This block is the right-hand corner of a swinging cassette cradle. Datum: the pivot axis at the block's inner face; x outward, y back, z up. A flanged bush, 10 mm outside, 10 long, flange 1 thick, turns on the axis beside a fixed pivot block whose face is at x 12. Its upper rear corner reaches 12 from the axis, and the deck is at z −25.5, cut away for the damper lug from x 1.5 outward and from y 11.5 back. A cross bar fits in front at y −11, with M3 screws at x 5.4, z ±8.5. A 9.5 mm rod points back from x 16.5, z −18, held by M4 screws at y 21 and 37. A rod mount bolts to the inner face with M4 screws at y 30, z 7.5 and −13.5, and brings 19 N m. A damper lug hangs at z −24.5 on M3 screws at x 6, y 22 and 39, and pulls with up to 300 N. The cradle swings 90° forward. 300 a year.

Five neighbours meet here at fixed places, so one solid block of 6061-T6, machined from four sides, keeps them true to the pivot.

Its front is a tongue 10.8 mm thick. With the bush's 1 mm flange it leaves 0.2 mm to the pivot block. The full 25 mm width starts only at y 14.5, since the pivot block's upper rear corner reaches 12 mm from the axis and the cradle turns round it. The underside is at z −24.5, 1 mm above the deck.

The rod's socket is 9.53 mm and runs 29 mm through the wide part. Countersunk screws from the outer face hold the rod, so no heads stand out. The mount's screws are 21 mm apart and alone would see about 19,000 / 21 = 900 N crosswise. Their threads are 8.5 mm deep and stop short of the rod's socket. But a stainless M4 clamps with about 2,700 N and so grips only 0.15 × 2,700 = 400 N: on screws alone the mount slips under the full 19 N m in its 4.5 mm holes, and its rod can lean by 0.5 / 21, or 1.4°. So two 4 mm dowels, 12 long, are pressed 6.5 mm into reamed holes in the inner face, 7 mm deep, at y 22, z 5 and −11. They can take the whole moment: 19,000 / 16 = 1,190 N each, or 1,190 / (4 × 5.5) = 54 MPa on the mount's aluminium, which yields at about 275. They lie evenly about the mount's middle, as its screws do, so that one mount fits left and right, and the lower hole stays 2 mm above the lug's screw holes. The mount's designer is asked for two reamed holes to match, 4.02 mm wide and 7 deep. The lug's M3 threads are 8 mm deep in the underside. A 5.5 mm radius joins tongue and body below.

The model, in build123d:

```python
"""Right side block."""

import functools
from build123d import *

DOWN = (0, 0, -1)
RIGHT = (1, 0, 0)
LEFT = (-1, 0, 0)
BACK = (0, 1, 0)
FRONT = (0, -1, 0)
SIDES = (-1, 1)
UNDER = (Align.CENTER, Align.CENTER, Align.MAX)
PITCH = {1.6: 0.35, 2: 0.4, 2.5: 0.45, 3: 0.5, 4: 0.7, 5: 0.8, 6: 1}
CLEAR = {2: 2.2, 2.5: 2.9, 3: 3.4, 4: 4.5, 5: 5.5, 6: 6.6, 8: 9}
FLAT_HEAD = 2.24
BUSH_D = 10
SIDE_X, SIDE_T, SIDE_Y, SIDE_Z = 98.5, 25, (14.5, 43.5), (-24.5, 18.5)
TONGUE_T, TONGUE_R = 10.8, 5.5
TONGUE_FRONT = -11
BAR_Z = (-17.5, 19)
BAR_SCREW_Z = (-8.5, 8.5)
MOUNT_SCREW_Y = 30
MOUNT_PITCH = 21
MOUNT_Z = sum(SIDE_Z) / 2
MOUNT_SCREW_Z = [MOUNT_Z + s * MOUNT_PITCH / 2 for s in SIDES]
MOUNT_DOWEL_Y, MOUNT_DOWEL_PITCH = 22, 16
MOUNT_DOWEL_Z = [MOUNT_Z + s * MOUNT_DOWEL_PITCH / 2 for s in SIDES]  # even about the mount's middle, so that one mount fits left and right
DOWEL_TIGHT, DOWEL_HOLE_L = 3.98, 7  # press fit for 4 mm dowels
THIN_X = 115
THIN_Z = -18
THIN_D = 9.5
THIN_SCREW_Y = (21, 37)
THIN_SOCKET_D = THIN_D + 0.03
LUG_SCREWS = [(104.5, 22), (104.5, 39)]


def seats(points, way):
    """Places on a face that looks along way."""
    return [Plane(origin=point, z_dir=way).location for point in points]


def slab(x, y, z, mode=Mode.ADD):
    """A box between limits."""
    with Locations((sum(x) / 2, sum(y) / 2, sum(z) / 2)):
        Box(abs(x[1] - x[0]), abs(y[1] - y[0]), abs(z[1] - z[0]), mode=mode)


def drilled(points, way, diameter, depth):
    with Locations(*seats(points, way)):
        Cylinder(diameter / 2, depth, align=UNDER, mode=Mode.SUBTRACT)


def tapped(points, way, thread, depth):
    """Blind threads, with the core hole three pitches deeper."""
    drilled(points, way, thread, depth)
    drilled(points, way, thread - PITCH[thread], depth + 3 * PITCH[thread])


def reamed(points, way, diameter, depth):
    """Blind, with the drilled hole going on under the reamer."""
    drilled(points, way, diameter, depth)
    drilled(points, way, round(diameter - 0.2, 1), depth + 0.5)


def countersunk(points, way, thread, through, hole=None):
    radius = FLAT_HEAD * thread / 2
    drilled(points, way, hole or CLEAR[thread], through)
    with Locations(*seats(points, way)), Locations((0, 0, 1)):
        Cone(1, radius + 1, radius, align=UNDER, mode=Mode.SUBTRACT)


@functools.cache
def side_block():
    """From the pivot axis on the block's inner face."""
    with BuildPart() as block:
        slab((0, SIDE_T), SIDE_Y, SIDE_Z)
        chamfer(block.edges().filter_by(Axis.Z).group_by(Axis.Y)[-1], 1)
        slab((0, TONGUE_T), (TONGUE_FRONT, SIDE_Y[0]), (BAR_Z[0], SIDE_Z[1]))
        fillet(block.edges().filter_by(Axis.X).sort_by_distance((TONGUE_T / 2, SIDE_Y[0], BAR_Z[0]))[0], TONGUE_R)
        drilled([(0, 0, 0)], LEFT, BUSH_D, TONGUE_T)
        drilled([(THIN_X - SIDE_X, SIDE_Y[1], THIN_Z)], BACK, THIN_SOCKET_D, SIDE_Y[1] - SIDE_Y[0])
        countersunk([(SIDE_T, y, THIN_Z) for y in THIN_SCREW_Y], RIGHT, 4, SIDE_X + SIDE_T - THIN_X)
        tapped([(0, MOUNT_SCREW_Y, z) for z in MOUNT_SCREW_Z], LEFT, 4, 8.5)
        reamed([(0, MOUNT_DOWEL_Y, z) for z in MOUNT_DOWEL_Z], LEFT, DOWEL_TIGHT, DOWEL_HOLE_L)  # keep the mount from slipping
        tapped([(TONGUE_T / 2, TONGUE_FRONT, z) for z in BAR_SCREW_Z], FRONT, 3, 7)
    return block.part


plain = side_block()
with BuildPart() as block:
    add(plain)
    tapped([(x - SIDE_X, y, SIDE_Z[0]) for x, y in LUG_SCREWS], DOWN, 3, 8)

result = block.part
```
